One body should hold all the main oil valves of a mobile pumping robot: six directional cartridges and two reliefs.

The cartridges screw in from above with M22 × 1.5. Their sealing lands are 19, 17.5 and 16 mm in diameter. Below the mouth they need work oil at 28 and 70 mm, pressure at 48, and return at 90; they reach 82 mm down. The coils are 36 mm across.

Two separate supplies of 45 L/min come in, each for three directional valves and one relief. One common return takes everything. Working pressure is 260 bar, reliefs open at 280. Work hoses use M18 × 1.5, mains M22 × 1.5.

It hangs on an upright pad inside the hull, which will be tapped to suit, within 400 × 90 × 130 mm. 50 a year.

Fifty a year doesn't pay for a cored casting, so I drill the body from a block of 7075-T6, 360 × 70 × 115 mm. The blank weighs about 8 kg; in iron it would be over 20.

The eight cavities stand in one row at 42 mm, which leaves 6 mm between coils. Each is stepped and 100 mm deep, with 30 degree lead-ins so that seals aren't cut.

Two 14 mm pressure galleries enter from the ends at 48 mm and stop in the fourth cavity from each side. The solid metal between those two cavities keeps the supplies apart. The 15.5 mm return runs right through at 90 mm. If all 90 L/min leave by one end it flows at 8 m/s, which is fast, but short.

All twelve work ports face away from the pad. Four 9 mm holes for M8 screws pass between cavities. Cavities are reamed last, to clear burrs from the cross holes. The seal on each land slides past such a hole on its way in, and reaming leaves the hole's rim sharp, so the rims are then rounded to about 0.3 mm with an abrasive brush.

The part in FreeCAD (millimetres):

```python
"""Manifold."""

import FreeCAD as App
import Part
from FreeCAD import Vector
from math import radians, tan

LEFT, RIGHT = SIDES = (-1, 1)
X, Y, Z = Vector(1, 0, 0), Vector(0, 1, 0), Vector(0, 0, 1)
CLEAR = {3: 3.4, 4: 4.5, 5: 5.5, 6: 6.6, 8: 9, 10: 11, 12: 13.5}
MANIFOLD_L, MANIFOLD_W, MANIFOLD_H, VALVE_PITCH = 360, 70, 115, 42


def row(pitch, count, middle=0):
    return [middle + pitch * (k - (count - 1) / 2) for k in range(count)]


def holes(d, places, depth=6):
    """Cylinders to cut, each place being a point and the direction of drilling."""
    return [Part.makeCylinder(d / 2, depth, point, way) for point, way in places]


def cones(wide, narrow, places, depth):
    """Cones to cut, narrowing along the direction of drilling."""
    height = (wide - narrow) / 2 / tan(radians(LEAD_IN))
    tools = []
    for point, way in places:
        # The seam goes where a work port or gallery opens into the cavity, so that the cone stays one face
        if depth == WORK_PORT_LAND:
            turn = -90
        else:
            turn = 180 if point.x > 0 else 0
        start = point + way * depth
        tools.append(Part.makeCone(wide / 2, narrow / 2, height, start, way).rotated(start, way, turn))
    return tools


STATIONS = row(VALVE_PITCH, 8)  # relief, lift, left wheels, left pump, right pump, right wheels, tools, relief
CAVITY, WORK_PORT = [(22, 14), (20.5, 19), (19, 48), (17.5, 70), (16, 100)], [(18, 12), (16.5, 17), (12, MANIFOLD_W / 2)]
PRESSURE_GALLERY, RETURN_GALLERY = [(22, 12), (20.5, 17), (14, 159)], [(22, 12), (20.5, 17)]
RETURN_BORE = 15.5  # runs from end to end
WORK_PORT_LAND = 70  # depth of the cavity land that the lower work ports open into
LEAD_IN, MOUTH = 30, 2
CAVITIES = [(Vector(x, 0, 0), Z * -1) for x in STATIONS]
WORK_PORTS = [(Vector(x, -MANIFOLD_W / 2, z), Y) for x in STATIONS[1:-1] for z in (-70, -28)]
PRESSURE_PORTS, RETURN_PORTS = [[(Vector(s * MANIFOLD_L / 2, 0, z), X * -s) for s in SIDES] for z in (-48, -90)]
MANIFOLD_DRILLINGS = [(CAVITY, CAVITIES), (WORK_PORT, WORK_PORTS), (PRESSURE_GALLERY, PRESSURE_PORTS), (RETURN_GALLERY, RETURN_PORTS)]
MANIFOLD_BOLTS = [(Vector(x, -MANIFOLD_W / 2, z), Y) for x in row(6 * VALVE_PITCH, 2) for z in (-15, -71)]


def lead_ins(steps):
    """The cones of a drilling, as (outer diameter, inner diameter, depth at which each begins)."""
    lands = [(wide, narrow, depth) for (wide, depth), (narrow, _) in zip(steps[1:], steps[2:])]
    return [(steps[0][0] + MOUTH, steps[1][0], 0)] + lands * (steps == CAVITY)


part = Part.makeBox(MANIFOLD_L, MANIFOLD_W, MANIFOLD_H, Vector(-MANIFOLD_L / 2, -MANIFOLD_W / 2, -MANIFOLD_H))
for steps, places in MANIFOLD_DRILLINGS:
    for d, depth in steps:
        part = part.cut(holes(d, places, depth))
    for wide, narrow, depth in lead_ins(steps):
        part = part.cut(cones(wide, narrow, places, depth))
part = part.cut(holes(RETURN_BORE, RETURN_PORTS[:1], MANIFOLD_L))
part = part.cut(holes(CLEAR[8], MANIFOLD_BOLTS, MANIFOLD_W))

result = part
Part.show(result)
```
